The stator core of a three-phase, four-pole hoist motor (3 kW, 400 V, 50 Hz) carries the winding and leads the field round the rotor.
- Frame: aluminium, bore 150 mm, 126 mm deep to a small step; it can be heated for assembly, and must still grip with both parts 100 K warmer
- Rotor: 91.2 mm across, 110 mm long; air gap 0.35 to 0.55 mm
- Winding: three coil sides per pole and phase, each of 40 enamelled wires of 1.0 mm, drawn in from the bore; at most 45 % of the slot may be copper
- Flux per pole: 4.4 mWb, at no more than 1.75 T in the core
- Torque: 20.5 N m running, about three times that at starting
- Yearly need: 2,000

An alternating field of 50 Hz calls for thin sheets, so the core is 220 stampings of 0.5 mm M400-50A, interlocked in the die.

Three coil sides for each of four poles and three phases make 36 slots. Each has about 81 mm², of which 40 wires fill 31.4 mm², or 39 %. The mouth is 2.5 mm wide, so the 1.0 mm wires pass.

Teeth are 4.15 mm wide at their narrowest, and the steel behind the slots is 12 mm deep. With nine teeth per pole, the teeth see 4.4 x 1.57 mWb / (9 x 4.15 x 110 mm²) = 1.7 T. The back carries half the flux: 2.2 mWb / (12 x 110 mm²) = 1.7 T. Neither part is oversized for the other.

The 92 mm bore leaves a 0.4 mm air gap. The outside is ground to 150.2 mm for a shrink fit. At 100 K the aluminium grows about 0.15 mm more than the steel, so some 0.05 mm of grip remains.

The model, in CadQuery:

```python
"""Stator stack."""

import math
import cadquery as cq

STATOR = 150
STACK = 110
STATOR_FIT = 0.2
STATOR_BORE = 92
SLOTS = 36
TOOTH = 4.4
SLOT_FOOT = 47.5
SLOT_TOP = 63
SLOT_MOUTH = 2.5


def stator_slots():
    foot, top = ((2 * math.pi * r / SLOTS - TOOTH) / 2 for r in (SLOT_FOOT, SLOT_TOP))
    slot = (
        cq.Workplane("XY")
        .polyline([
            (STATOR_BORE / 2 - 2, -SLOT_MOUTH / 2),
            (SLOT_FOOT, -SLOT_MOUTH / 2),
            (SLOT_FOOT, -foot),
            (SLOT_TOP - 1.5, -top),
            (SLOT_TOP, 1.5 - top),
            (SLOT_TOP, top - 1.5),
            (SLOT_TOP - 1.5, top),
            (SLOT_FOOT, foot),
            (SLOT_FOOT, SLOT_MOUTH / 2),
            (STATOR_BORE / 2 - 2, SLOT_MOUTH / 2),
        ])
        .close()
        .extrude(STACK)
        .val()
    )
    return cq.Workplane("XY").polarArray(0, 0, 360, SLOTS).eachpoint(lambda loc: slot.moved(loc))


stock = 0

stack = (
    cq.Workplane("XY")
    .circle((STATOR + STATOR_FIT) / 2 + stock)
    .circle(STATOR_BORE / 2)
    .extrude(STACK)
    .cut(stator_slots())
)

result = stack
```
